A robot's laser scanner looks out all round through an open gap between its base and its body. This post holds the two apart, and stands in full view of the scanner, 224 mm from its axis, where it may hide no more than 5°. It fits between two level sheets of 2 mm mild steel whose facing sides are 61 mm apart. One M6 screw passes down through the upper sheet, the post and the lower sheet into a pillar, and clamps them with about 6 kN; the post's share of the body's weight is some 75 N. People see it, and wipe it with disinfectant. Two go into each robot, so 400 a year.

Clamping, not weight, sets the size. A round bar of 14 mm with a 6.6 mm hole and 0.5 mm edge chamfers bears on 98 mm² of sheet, so 6 kN gives 61 MPa. A 10 mm bar would bear on 29 mm² and press with about 200 MPa, enough to dent soft steel sheet and loosen the screw.

At 224 mm from the scanner, 14 mm hides 3.6°, inside the 5° allowed. A round section hides the same from every side and has no corner to trap dirt.

I take stainless bar, because paint would wear under daily wiping. Grade 303 drills and turns easily; 304 would resist chlorine better but cuts worse. The post is faced to 61 mm, drilled from both ends so that the long hole meets in the middle, and polished.

The model, in FreeCAD:

```python
"""Front post."""

import FreeCAD as App
import Part
from FreeCAD import Vector

COVER_Z = 148
DECK_Z = 211
PLATE = 2
CLEAR = {3: 3.4, 4: 4.5, 5: 5.5, 6: 6.6}  # clearance holes
POST_D = 14
POST_H = DECK_Z - PLATE - COVER_Z

d = POST_D
length = POST_H
hole = CLEAR[6]

bar = Part.makeCylinder(d / 2, length)
bar = bar.makeChamfer(0.5, [e for e in bar.Edges if isinstance(e.Curve, Part.Circle)])
bar = bar.cut(Part.makeCylinder(hole / 2, length + 2, Vector(0, 0, -1)))

result = bar
Part.show(result)
```
